Each digit of an air-driven glove has a bellows, and this part leads the air into it.

- Front: the bellows' rear neck, polypropylene elastomer, 8.2 mm outside, 0.4 mm wall. The joint must be airtight for good.
- Rear: a soft 6 × 4 mm polyurethane tube, pushed on by hand.
- Holder: an ABS block whose front wall is about 2.9 mm thick, with an 11.2 mm seat open to the side through a 10.3 mm throat.
- Datum: the rear face of that wall. The neck ends 3.1 mm behind it. Two ribs, above and below the tube and 6.8 mm apart, stand 4.5 mm behind it. A valve's barb fills the same tube from 12 mm behind it at the nearest.
- Loads: 25 N rearward at 120 kPa, about 12 N forward under vacuum.
- Flow: a fifth of 8 l/min.
- Five a glove, 100,000 a year.

One moulding has to be weld socket, anchor and hose tail. Polypropylene fuses to the bellows' neck and is stiff enough for a barb.

The front is a cup with an 8.2 mm bore, 5.3 mm deep, that takes the neck hot. Its 11 mm outside snaps through the block's throat into the seat. A 13 mm collar behind the wall takes the vacuum's pull. Under pressure the collar's back comes to rest on the two ribs after about 0.25 mm, so the thrust goes into the block and the first fold isn't drawn into the seat.

The tail is 7 mm long and ends about 0.8 mm short of the nearest valve's barb. Its 4.6 mm crest stretches the 4 mm tube by 15 %, and the 4.2 mm shank keeps it tight behind.

The airway is 2.4 mm at the tail and tapers to 2.2 mm for the core pin, which leaves 0.75 mm of wall at the tip. Two slides form the barb.

The model, in build123d:

```python
"""Inlet nipple. The bellows lies toward +x; x = 0 is 0.6 mm behind the rear face of the block's front wall."""

import math
from build123d import *

DRAFT, CORE_DRAFT = 1, 0.6
NECK_D = 9
BELLOWS_WALL = 0.4
SPIGOT_D, LAP = NECK_D - 2 * BELLOWS_WALL, 5  # outside of the bellows' rear neck, which ends LAP / 2 behind x = 0
TUBE_BORE = 4
BARB_D, BARB_L, AIRWAY = 4.6, 7, 2  # for 6 x 4 tube
CUP_D = 11
CUP_RIM = 2.8
CUP_FLOOR = 1.2
CUP_LEAD = 0.3
COLLAR_D, COLLAR_FACE = 13, 0.5
CUP_BACK = -LAP / 2 - CUP_FLOOR


def barb(start, shank=TUBE_BORE + 0.2):
    """The outline (x, radius) of a tail for 6 x 4 tube."""
    return [(start, shank / 2), (start + BARB_L - 3, shank / 2), (start + BARB_L - 3, BARB_D / 2), (start + BARB_L, TUBE_BORE / 2 - 0.05)]


def backward(outline):
    return [(-x, r) for x, r in outline[::-1]]


def spun(outline):
    with BuildPart(mode=Mode.PRIVATE) as part:
        with BuildSketch():
            Polygon(*outline, align=None)
        revolve(axis=Axis.X)
    return part.part


def pin(d, mouth, end):
    """A drafted bore along x, d wide at its mouth."""
    return spun([(mouth, 0), (mouth, d / 2), (end, d / 2 - abs(end - mouth) * math.tan(math.radians(CORE_DRAFT))), (end, 0)])


def cup(back):
    """The outline (x, radius) of a cup, from its back over its collar to its rim."""
    drafted = lambda x, d: (x, d / 2 - abs(x - COLLAR_FACE) * math.tan(math.radians(DRAFT)))
    return [drafted(back, COLLAR_D), drafted(COLLAR_FACE, COLLAR_D), drafted(COLLAR_FACE, CUP_D), drafted(CUP_RIM, CUP_D)]


def cup_bore(d):
    """Drafted, with a lead-in; the neck is pushed in hot, down to its floor."""
    slack = (CUP_RIM + LAP / 2) / 2 * math.tan(math.radians(CORE_DRAFT))
    return spun([(-LAP / 2, 0), (-LAP / 2, d / 2 - slack), (CUP_RIM - CUP_LEAD, d / 2 + slack), (CUP_RIM, d / 2 + CUP_LEAD), (CUP_RIM, 0)])


def nipple_bores():
    return [cup_bore(SPIGOT_D), pin(AIRWAY + 0.4, CUP_BACK - BARB_L, -LAP / 2)]


outline = backward(barb(-CUP_BACK)) + cup(CUP_BACK + CUP_D / 2 * math.tan(math.radians(DRAFT)))
bores = nipple_bores()

body = spun([(outline[0][0], 0), *outline, (outline[-1][0], 0)])
with BuildPart() as part:
    add(body)
    add(bores, mode=Mode.SUBTRACT)

result = part.part
```
